Holds the fixed end of a ball screw above a base plate and ties the motor to it. Datum: screw axis at the front face of the bearing wall; x across, y toward the motor, z up; millimetres.

- Base plate at z −23: M4 threads (−16.5, −31), (16.5, −7.5); 3 mm dowels (−16.5, −23.5), (16.5, −16); M4 screws from below at (±12, 6.5).
- Bearing pair 6 × 17 × 6, 12 long in all, held by a ring with four M3 on a 24 circle.
- Motor adapter: face at y 13, bore 31, M3 at x ±16.5, z ±9.5, 3 mm dowel at x 23.
- A nut arm 16 wide travels between y −34.5 and −5.5; above z −13 it widens to 22.
- Four M4 sensor posts on a face at z −13: (−16.75, −16), (−16.75, −7), (16.75, −24), (16.75, −33).
- Sensor strap: M3 at y 8 on a flat at z 21.
- Thrust 1 kN either way; 600 a year.

A wall with two long feet would be mostly chips if cut from solid, and 600 a year will not repay a die. So it is sand cast in brass with 1° of draft, then milled and bored where it fits. Brass takes the small threads directly, and its expansion is nearer to that of the steel bearings than aluminium's.

The wall is 13 mm thick and 52 mm across, flat at the top for the strap. The bearings sit against a 2 mm shoulder. A 2 mm spigot round the same bore centres the motor adapter, so screw and motor share one reference.

Thrust acts 23 mm above the plate: 1 kN × 23 mm = 23 N m. Two M4 threads under the wall hold it down where that moment arises, instead of leaving it all to the legs. The legs are 10 mm high and 11.5 mm wide, with an 18 mm fork that clears the nut arm by 1 mm a side.

CAD program (OpenSCAD, mm):

```openscad
/*
Bracket. Origin: on the screw's axis, in the wall's front face. A casting: its sides lean by the draft.

MID_Y, WALL_Y, STRAP_SCREW_Y and the y of the foot's screws and dowels count from the base plate's front edge, 45 in front of the wall;
the code takes WALL_Y off them. PLATE_TOP and AXIS_Z are heights above a level 35 below the plate's top.
*/

$fn = 96;
eps = 0.01;

PLATE_TOP = 35;
AXIS_Z = 58;
MID_Y = 25;  // middle of the nut arm's travel, 20 in front of the wall; the posts are placed from it
AXIS_H = AXIS_Z - PLATE_TOP;
PITCH = [[2, 0.4], [3, 0.5], [4, 0.7]];
CLEAR = [[2, 2.4], [3, 3.4], [4, 4.5]];
DRILL_POINT = 118;
LEAD_IN = 0.3;
DOWEL_SLIP = 3.03;
NECK_SLOT_W = 18;
WALL_Y = 45;
WALL_T = 13;
WALL_D = 52;
CROWN = 21;
LEG_L = 37;
LEG_H = 10;
LEGS_W = 41;
FLARE_L = 9.5;
LEG_EDGE_R = 1;
FORK_R = 5;
DRAFT = 1;
BOSS_D = 31;
BOSS_L = 2;
BEARING_D = 17;
BEARING_SHOULDER = 2;
SHOULDER_D = 14;
FOOT_SCREWS = [[-16.5, 14], [16.5, 37.5]];
WALL_SCREW_X = 12;  // two screws from below take the thrust's moment off the legs
WALL_THREAD = 8;
FOOT_DOWELS = [[-16.5, 21.5], [16.5, 29]];
DOWEL_HOLE = 6.5;
RETAINER_PCD = 24;
RETAINER_THREAD = 6.5;
SPIGOT_D = BOSS_D - 0.03;
ADAPTER_SCREW_X = 16.5;
ADAPTER_SCREW_Z = 9.5;
ADAPTER_DOWEL_X = 23;
POST_SPAN = 33.5;
POST_Y = [4, 13];
STUD_D = 4;
STRAP_SCREW_Y = 53;
STRAP_THREAD = 7;
SIDES = [-1, 1];
DOWN = [180, 0, 0];
AFT = [-90, 0, 0];
RETAINER_HOLES = [for (i = SIDES, k = SIDES) [i * RETAINER_PCD / sqrt(8), k * RETAINER_PCD / sqrt(8)]];
ADAPTER_HOLES = [for (i = SIDES, k = SIDES) [i * ADAPTER_SCREW_X, k * ADAPTER_SCREW_Z]];
WALL_SCREWS = [for (s = SIDES) [s * WALL_SCREW_X, WALL_Y + WALL_T / 2]];
POSTS = [for (s = SIDES, y = POST_Y) [s * POST_SPAN / 2, MID_Y - s * y]];

lean = tan(DRAFT);
base = WALL_D / 2 + AXIS_H * lean;
leg_top = LEG_H - AXIS_H;
flare = (base - LEGS_W / 2) / FLARE_L;  // widening of each side per length


// Stands a profile square to the screw at y. Its x and y are the piece's x and z, and it extrudes to the front.
module across(y) {
    translate([0, y, 0]) rotate([90, 0, 0]) children();
}

// The place of a hole or screw whose mouth or head faces the way out.
module mouth(at, out) {
    translate(at) rotate(out) children();
}

// Length of a drill's point.
function point_of(d) = d / 2 / tan(DRILL_POINT / 2);

// The room of a blind hole below z = 0, with the drill's point.
module drilled(d, depth) {
    rotate_extrude()
        polygon([[0, eps], [d / 2, eps], [d / 2, -depth], [0, -depth - point_of(d)]]);
}

// How deep the tap drill goes under a blind thread.
function core_depth(d, depth) = depth + 1.6 * lookup(d, PITCH);

// The room of a blind thread below z = 0, with the tap drill's end.
module tapped(d, depth) {
    core = d - lookup(d, PITCH);
    end = core_depth(d, depth);
    rotate_extrude()
        polygon([[0, eps], [d / 2, eps], [d / 2, -depth], [core / 2, -depth],
                 [core / 2, -end], [0, -end - point_of(core)]]);
}

// A convex profile raised from z = 0 to h, its sides leaning in by the draft.
module drafted(h) {
    hull() {
        linear_extrude(eps) children();
        translate([0, 0, h - eps]) linear_extrude(eps) offset(delta = -h * lean) children();
    }
}

module foot() {
    translate([0, 0, -AXIS_H]) {
        drafted(LEG_H) hull() {
            for (s = SIDES)
                translate([s * (LEGS_W / 2 - LEG_EDGE_R), LEG_EDGE_R - LEG_L]) circle(LEG_EDGE_R);
            translate([-LEGS_W / 2, 0]) square([LEGS_W, WALL_T / 2]);
        }
        // the flare runs on into the legs and into the wall
        front = base - 2 * FLARE_L * flare;
        back = base - eps * flare;
        drafted(LEG_H)
            polygon([[-front, -2 * FLARE_L], [front, -2 * FLARE_L], [back, -eps], [back, WALL_T / 2],
                     [-back, WALL_T / 2], [-back, -eps]]);
    }
}

module wall() {
    across(WALL_T) linear_extrude(WALL_T) intersection() {
        union() {
            circle(d = WALL_D, $fn = 192);
            polygon([[-base, -AXIS_H], [base, -AXIS_H], [WALL_D / 2, 0], [-WALL_D / 2, 0]]);
        }
        translate([-WALL_D, -AXIS_H]) square([2 * WALL_D, AXIS_H + CROWN]);
    }
}

// pilot for the motor adapter
module spigot() {
    length = WALL_T / 2 + BOSS_L;
    mouth([0, WALL_T / 2, 0], AFT) hull() {
        cylinder(d = SPIGOT_D, h = length - LEAD_IN);
        cylinder(d = SPIGOT_D - 2 * LEAD_IN, h = length);
    }
}

// the fork that the nut block runs in
module fork() {
    translate([0, 0, -AXIS_H - eps]) linear_extrude(LEG_H + 2 * eps) hull() {
        for (s = SIDES)
            translate([s * (NECK_SLOT_W / 2 - FORK_R), -FORK_R]) circle(FORK_R);
        translate([-NECK_SLOT_W / 2, -2 * LEG_L]) square([NECK_SLOT_W, LEG_L]);
    }
}

module bearing_seat() {
    end = WALL_T + BOSS_L;
    rotate(AFT) {
        translate([0, 0, -eps]) cylinder(d = SHOULDER_D, h = end);
        translate([0, 0, BEARING_SHOULDER]) cylinder(d = BEARING_D, h = end - BEARING_SHOULDER + eps);
        translate([0, 0, end - LEAD_IN])
            cylinder(r1 = BEARING_D / 2, r2 = BEARING_D / 2 + LEAD_IN + eps, h = LEAD_IN + eps);
    }
}

module foot_hole(d) {
    translate([0, 0, -AXIS_H - eps]) cylinder(d = d, h = LEG_H + 2 * eps);
}

difference() {
    union() {
        foot();
        wall();
        spigot();
    }
    fork();
    bearing_seat();
    for (p = RETAINER_HOLES)
        mouth([p[0], WALL_T + BOSS_L, p[1]], AFT) tapped(3, RETAINER_THREAD);
    across(WALL_T + eps) linear_extrude(WALL_T + 2 * eps) {
        for (p = ADAPTER_HOLES)
            translate(p) circle(d = lookup(3, CLEAR));
        translate([ADAPTER_DOWEL_X, 0]) circle(d = DOWEL_SLIP);
    }
    for (p = FOOT_SCREWS)
        translate([p[0], p[1] - WALL_Y, 0]) foot_hole(lookup(4, CLEAR));
    for (p = POSTS)
        translate([p[0], p[1] - WALL_Y, 0]) foot_hole(STUD_D);
    for (p = WALL_SCREWS)
        mouth([p[0], p[1] - WALL_Y, -AXIS_H], DOWN) tapped(4, WALL_THREAD);
    for (p = FOOT_DOWELS)
        mouth([p[0], p[1] - WALL_Y, -AXIS_H], DOWN) drilled(DOWEL_SLIP, DOWEL_HOLE);
    translate([0, STRAP_SCREW_Y - WALL_Y, CROWN]) tapped(3, STRAP_THREAD);
}
```
